- The fixed running face that stops a thruster's propeller from sliding off astern.
- It sits on an M6 spindle, between a sleeve and a lock nut. Datum: the sleeve's rear face, a ring 8 mm outside and 6.2 inside.
- The spindle ends 10.8 mm aft of the datum, and the nut, at most 8 mm high, needs its full thread. The nut bears on a 10 mm circle and is tightened to 2 N m.
- A phenolic flange, 19 mm outside and 13 inside, turns against the forward face at up to 2,300 r/min with up to 110 N.
- The collar stands partly enclosed: the recess around it is 21 mm across and rotates.
- Lubricant: sea water, with sand.
- Yearly need: 350.

A plain disc does this job. At 19 mm across it backs the whole phenolic flange, so no step wears into that, and 1 mm stays free in the recess. The 6.2 mm bore passes the thread.

Thickness is 2.5 mm. With the highest nut that makes 10.5, so the end of the spindle still shows. Outside the nut the disc overhangs by about 3 mm to the middle of the load, and 110 N there bends it with only about 10 MPa.

I turn it from 316, grind both faces and passivate it. Both faces are alike, so it cannot go on the wrong way round, and a worn one can be turned over. The outer edges are broken by only 0.1 mm, which keeps the running face wide.

CAD program (build123d, mm):

```python
"""Thrust collar. Alike on both faces."""

from build123d import *

BUSH_FLANGE_D = 19
WASHER_EDGE = 0.1
THRUST_COLLAR_T, THRUST_COLLAR_BORE = 2.5, 6.2


def half_section(*corners):
    """The outline of a turned piece from corners (diameter, z); a third number is a chamfer there, or if negative a radius."""
    with BuildSketch() as outline:
        with BuildLine():
            Polyline(*[(c[0] / 2, c[1]) for c in corners], close=True)
        make_face()
        for d, z, size in (c for c in corners if len(c) == 3):
            corner = outline.vertices().sort_by_distance((d / 2, z, 0))[0]
            chamfer(corner, size) if size > 0 else fillet(corner, -size)
    return Plane.XZ * outline.sketch


with BuildPart() as collar:
    revolve(half_section((THRUST_COLLAR_BORE, 0), (BUSH_FLANGE_D, 0, WASHER_EDGE), (BUSH_FLANGE_D, THRUST_COLLAR_T, WASHER_EDGE),
                         (THRUST_COLLAR_BORE, THRUST_COLLAR_T)), Axis.Z)

result = collar.part
```
